- Holds a depth camera out in front of a mast, just behind a robot's front panel, where it must keep its aim.
- Mast: upright aluminium tube, 25 × 25 × 2 mm. Datum: its rear face, and the camera's mid-height.
- Camera: 75 g, 25 mm wide and 70 high, in line with the mast, so that their left sides are flush. Two M3 threads in its left side, 206 mm ahead of the datum and 22 mm above and below mid-height. Its front is 219 mm ahead, and its lenses must stay free.
- The mast takes rivets in its left side, on its middle line.
- Load: the camera's weight, and shaking as the wheels cross joints in the floor.
- Dry, indoors. 200 a year.

Mast and camera are flush on one side, so a flat plate laid against both does the job with no bend, and nothing can open up and spoil the aim. I cut it by laser from 3 mm mild steel and powder-coat it. Steel is three times as stiff as aluminium, which counts because the plate is thin in the sideways direction.

It is 120 mm high at the mast and tapers to 60 at the camera. Two 4.3 mm holes for steel rivets sit 100 mm apart on the mast's middle line, so nodding loads them little. The camera's two M3 screws pass through 3.4 mm holes.

Sideways, taking 90 mm as the mean height and 180 mm of reach, 1 N bends it by 180³ / (3 × 206,000 × 202) = 0.05 mm. The camera weighs 0.74 N.

The plate ends 4 mm behind the camera's front, clear of the lenses.

The part in CadQuery (millimetres):

```python
"""Camera bracket. A flat plate on the mast's side. Its origin is level with the camera's middle, in the mast's rear face; x points to the rear, y up, and z toward the mast."""

import cadquery as cq

SIDES = (1, -1)
STEEL = 3
SHEET = 2
TUBE = 25
COATED_RIVET_HOLE = 4.3
CLEAR = {3: 3.4, 4: 4.5, 5: 5.5, 6: 6.6, 8: 9}
TOWER_BACK = -100
CAMERA_Y = -308
CAMERA_BOLTS = 44
CAMERA_RIVETS = (-50, 50)


def grid(centre, apart):
    """The corners of a rectangle of holes; a side of 0 makes it a pair."""
    return sorted({(centre[0] + i * apart[0] / 2, centre[1] + j * apart[1] / 2) for i in SIDES for j in SIDES})


BULKHEAD_Y = TOWER_BACK - SHEET

nose, root = CAMERA_Y - BULKHEAD_Y - 9, CAMERA_RIVETS[1] + 10
bracket = (
    cq.Workplane("XY")
    .polyline([(-2, -root), (-2, root), (-TUBE, root), (nose, 30), (nose, -30), (-TUBE, -root)])
    .close()
    .extrude(STEEL)
    .edges("|Z")
    .fillet(3)
    .faces(">Z")
    .workplane(origin=(0, 0, 0))
    .pushPoints([(-TUBE / 2, z) for z in CAMERA_RIVETS])
    .hole(COATED_RIVET_HOLE)
    .faces(">Z")
    .workplane(origin=(0, 0, 0))
    .pushPoints(grid((CAMERA_Y - BULKHEAD_Y, 0), (0, CAMERA_BOLTS)))
    .hole(CLEAR[3])
)

result = bracket
```
